A robotic mower charges by driving nose first against two spring contacts on its dock. This part is the mower's half of one pole. Datum: the top front edge of the plastic block that carries it; x rearward, z up, mm.
- Block: 30 deep, flat on top, front face nearly upright. The two poles are 48 apart.
- The dock's contact presses on the front at z = -8, and may land several mm off to any side.
- A 2.9 screw holds it, from above, at x = 14.
- The lead has a latching 6.3 x 0.8 receptacle to IEC 61210, which needs free space all round it.
- 7.7 A for hours, at up to 25.2 V.
- Rain, fertiliser and thousands of dockings.
- Yearly need: 120,000.

The receptacle fixes a thickness of 0.8 mm at the tab, so the whole contact can be one strip of that gauge: brass, stamped, bent once and nickel plated. The current crosses no joint within the part.

The strip is 16 mm wide. It runs over the block's top and turns down 16 mm over the front, so a contact aimed at 8 mm down meets the middle of the face. The bend has an inside radius of 0.8 mm, equal to the thickness.

Behind the block the strip narrows to a 6.3 mm tab that stands out 9 mm into free space, where the receptacle can go right on. A 1.7 mm hole takes its latch. The receptacle could catch on a square end, which wouldn't be a tab to the standard either, so both corners have a bevel of 0.8 mm at 45°, and the end's upper and lower edges a coined lead-in, 1 mm long and 0.2 mm deep. The receptacle thus first meets an end of 4.7 × 0.4 mm, not 6.3 × 0.8 mm. The latch's hole is the tightest place for the current: (6.3 - 1.7) × 0.8 = 3.7 mm², or 2.1 A/mm² at 7.7 A. A 3.2 mm hole takes the screw.

The model, in CadQuery:

```python
"""Charging contact. A plated strip over the edge of its block, with a tab 6.3 x 0.8 to IEC 61210 for the lead, which stands clear behind the block."""

import cadquery as cq

SMALL_CLEAR = 3.2
CONTACT_W = 16
CONTACT_T = 0.8
CONTACT_SCREW = 14

CONTACT_FACE, CONTACT_TOP, CONTACT_TAB, CONTACT_BEND = 16, 30, 9, 0.8
DETENT_D, DETENT_BACK = 1.7, 4.5
TAB_BEVEL, LEAD_IN, LEAD_IN_DEPTH = 0.8, 1, 0.2  # of the tab's end

outer, tip = CONTACT_BEND + CONTACT_T, CONTACT_TOP + CONTACT_TAB
contact = (
    cq.Workplane("XZ")
    .moveTo(-outer, -CONTACT_FACE)
    .lineTo(-CONTACT_BEND, -CONTACT_FACE)
    .lineTo(-CONTACT_BEND, -CONTACT_BEND)
    .tangentArcPoint((CONTACT_BEND, CONTACT_BEND))
    .lineTo(tip - LEAD_IN, 0)
    .lineTo(tip, LEAD_IN_DEPTH)
    .lineTo(tip, CONTACT_T - LEAD_IN_DEPTH)
    .lineTo(tip - LEAD_IN, CONTACT_T)
    .lineTo(0, CONTACT_T)
    .tangentArcPoint((-outer, -outer))
    .close()
    .extrude(CONTACT_W / 2, both=True)
)

# bevels at the tab's corners, which lead the receptacle on
beside_tab = (
    cq.Workplane("XY", origin=(0, 0, -1))
    .polyline([
        (CONTACT_TOP, 3.15),
        (tip - TAB_BEVEL, 3.15),
        (tip, 3.15 - TAB_BEVEL),
        (tip, CONTACT_W),
        (CONTACT_TOP, CONTACT_W),
    ])
    .close()
    .extrude(3)
)
contact = contact.cut(beside_tab).cut(beside_tab.mirror("XZ"))

contact = (
    contact.faces(">Z").workplane(origin=(0, 0, CONTACT_T))
    .pushPoints([(CONTACT_SCREW, 0)])
    .hole(SMALL_CLEAR)
    .pushPoints([(tip - DETENT_BACK, 0)])  # the receptacle latches here
    .hole(DETENT_D)
)

result = contact
```
